Softballs 97 mm across roll into the front of a student robot, and this light screen keeps them out of the gap above its front plate; it also carries the last 180 mm of a 1.5 mm aerial wire, held by 19 mm cloth tape about 20 mm clear of any steel. Heights are from the floor and widths from the middle: the plate stands from 10.8 to 74.3 mm, with 128 mm free to each side, holes for No. 8-32 screws 31.75 and 82.55 mm out at 68 mm, and screw heads 7.9 mm across standing 2.2 mm proud, 44.45 mm out at 29.9 and 42.6 mm; behind it, the lip of an upper deck ends 111 mm up and 15 mm behind the plate's face. It is used indoors, and 2,000 are needed a year.

The screen must not be metal, because the aerial lies on it. The steel plate behind takes the balls' push, so 1 mm card will do. It is cut on a steel-rule die and folded over a form.

The sheet is 220 mm wide, inside the free width, and starts 12 mm above the floor. Four 4.5 mm holes take its screws, and four 9 mm holes let it lie flat round the heads already on the plate.

At 96 mm it creases and leans back 32° for another 26 mm, towards the deck's lip, so its top edge is about 119 mm up, above a ball. The crease gives the wire a groove at the back, 22 mm above the plate's edge and about 20 mm from the lip. An ear folds back at the upper left. Nothing folds forward, where no plate would back it: a flap at the lower right, 112 mm from the middle and reaching 56 mm forward, would be in the way of any ball centred more than 63 mm to the right, which could crush or tear it. Neither the screen nor the wire needs one.

The model, in OpenSCAD:

```openscad
// Throat card. x runs to the robot's left, y up from the floor, z forward.

$fn = 96;
eps = 0.01;

SIDES = [-1, 1];
PITCH = 12.7;
HALF = PITCH / 2;
SHEET = 1.2;
SCREW_CLEAR = 4.5;
WHEEL_D = 70;
AXLE_Z = WHEEL_D / 2;
RAIL_TOP = AXLE_Z + PITCH + SHEET;
FRONT_Z = RAIL_TOP - HALF;
FRONT_SCREWS = [for (s = SIDES, row = [0, 1]) [s * 3.5 * PITCH, -row * PITCH]];
SOFT_T = 1;
SOFT_R = 1.5;
CARD_W = 220;
CARD_BOTTOM = 12;
CARD_CREASE = 96;
CARD_TOP = 26;
CARD_LEAN = 32;
CARD_EAR = [[2, 0], [CARD_TOP, 0], [49, 9], [24, 30], [16, 15]];
CARD_SCREWS = [for (s = SIDES, k = [2.5, 6.5]) [s * k * PITCH, FRONT_Z + 2 * PITCH]];
CARD_HEAD_HOLE = 9;

half = CARD_W / 2;

// One face of a bent sheet, at radius r from the bend's axis.
function face_line(r, angle, lead, tail, steps = 24) = concat(
    [[-lead, r]],
    [for (i = [0 : steps]) r * [sin(angle * i / steps), cos(angle * i / steps)]],
    tail > 0 ? [r * [sin(angle), cos(angle)] + tail * [cos(angle), -sin(angle)]] : []
);

// Section of a sheet that runs along x, then bends down around the origin.
module fold(angle, lead, tail = 0) {
    outer = face_line(SOFT_R + SOFT_T, angle, lead, tail);
    inner = face_line(SOFT_R, angle, lead, tail);
    polygon(concat(outer, [for (i = [len(inner) - 1 : -1 : 0]) inner[i]]));
}

module hole(d) {
    translate([0, 0, -eps])
        cylinder(d = d, h = SOFT_T + 2 * eps);
}

module panels() {
    difference() {
        translate([-half, CARD_CREASE, -SOFT_R])
            rotate([90, 0, 90])
                linear_extrude(CARD_W)
                    fold(CARD_LEAN, CARD_CREASE - CARD_BOTTOM, CARD_TOP);
        for (p = CARD_SCREWS)
            translate(p) hole(SCREW_CLEAR);
        for (p = FRONT_SCREWS)
            translate([p[0], FRONT_Z + p[1]]) hole(CARD_HEAD_HOLE);
    }
}

// The ear, with y up the top panel and the origin on the axis of its bend.
module ear() {
    start = CARD_EAR[0][0];
    end = CARD_EAR[1][0];
    union() {
        translate([0, end, 0])
            rotate([90, 0, 0])
                linear_extrude(end - start)
                    fold(90, eps);
        translate([SOFT_R, 0, 0])
            rotate([90, 0, 90])
                linear_extrude(SOFT_T)
                    polygon([for (p = CARD_EAR) [p[0], -p[1]]]);
    }
}

union() {
    panels();
    translate([0, CARD_CREASE, -SOFT_R])
        rotate([-CARD_LEAN, 0, 0])
            translate([half, 0, 0])
                ear();
}
```
